480 a year of this lift arm are needed: the inner arm of a two-stage scissor, of which each lift has four.

It has pivots at both ends, 250 mm apart, and one exactly midway, each with a flanged bronze bush of 14 mm outside and 6 mm barrel. The arm works between 10° and 38°. When folded it passes a guide block whose corner is 15 mm from its centre line.

Arms work in pairs, 172 mm apart, and a flat steel bar, 30 x 12 mm, must keep both at the same angle. The bar meets the arm's inner face 62.5 mm from the middle pivot and may pass on 29 N m. It has an M6 thread, with 5 mm spring pins 9 mm either side. A bundle of thin cables runs along one of the arms.

With the load in a corner, the middle pivot sees 76 N m of bending and 2.6 kN along the arm.

Bending at the middle pivot rules here, just where the bush takes metal away. I make the arm 26 mm wide, which keeps 2 mm from the guide block, and 6.35 mm thick to suit the bush. Round the 14 mm hole the section modulus is 604 mm³: 76 N m gives 125 MPa, and 2.6 kN on 76 mm² adds 34 MPa. S355 carries that with a factor of two; a soft aluminium wouldn't leave much.

The outline is laser-cut. The three bush seats are then drilled and reamed in one jig, because unequal spacing would bind the scissor.

For the bar there is a 6.6 mm hole with a 5 mm pin hole either side. The screw clamps, and the pins carry the torque: 29 N m over 18 mm is 1.6 kN each.

Three M4 threads on the centre line take cable clips. Only one arm uses them, but one pattern for all four saves a second part. The arm is zinc-plated.

The part in FreeCAD (millimetres):

```python
"""Inner link."""

import FreeCAD as App
import Part
from FreeCAD import Vector

PLATE = 6.35
CLEAR = {3: 3.4, 4: 4.5, 5: 5.5, 6: 6.6, 8: 9}
SIDES = (-1, 1)
LINK_L = 250
LINK_W = 26
BUSH_D = 14
TIE_AT = LINK_L / 4
TIE_PIN_X = 9
TIE_PIN_D = 5
CLIP_AT = (-85, -20, 85)


def holes(places, d):
    return [Part.makeCylinder(d / 2, PLATE + 2, Vector(x, y, -PLATE / 2 - 1)) for x, y in places]


LINK_HOLES = [(k * LINK_L / 2, 0) for k in (-1, 0, 1)]
CLIP_HOLES = [(x, 0) for x in CLIP_AT]
TIE_PIN_HOLES = [(TIE_AT + side * TIE_PIN_X, 0) for side in SIDES]
bore = BUSH_D
tie = True

x, r, z = LINK_L / 2, LINK_W / 2, -PLATE / 2
outline = Part.Wire([
    Part.LineSegment(Vector(-x, -r, z), Vector(x, -r, z)).toShape(),
    Part.Arc(Vector(x, -r, z), Vector(x + r, 0, z), Vector(x, r, z)).toShape(),
    Part.LineSegment(Vector(x, r, z), Vector(-x, r, z)).toShape(),
    Part.Arc(Vector(-x, r, z), Vector(-x - r, 0, z), Vector(-x, -r, z)).toShape(),
])
link = Part.Face(outline).extrude(Vector(0, 0, PLATE))

cutters = holes(LINK_HOLES, bore) + holes(CLIP_HOLES, 4)
if tie:
    cutters += holes([(TIE_AT, 0)], CLEAR[6])
    cutters += holes(TIE_PIN_HOLES, TIE_PIN_D)
link = link.cut(cutters)

result = link
Part.show(result)
```
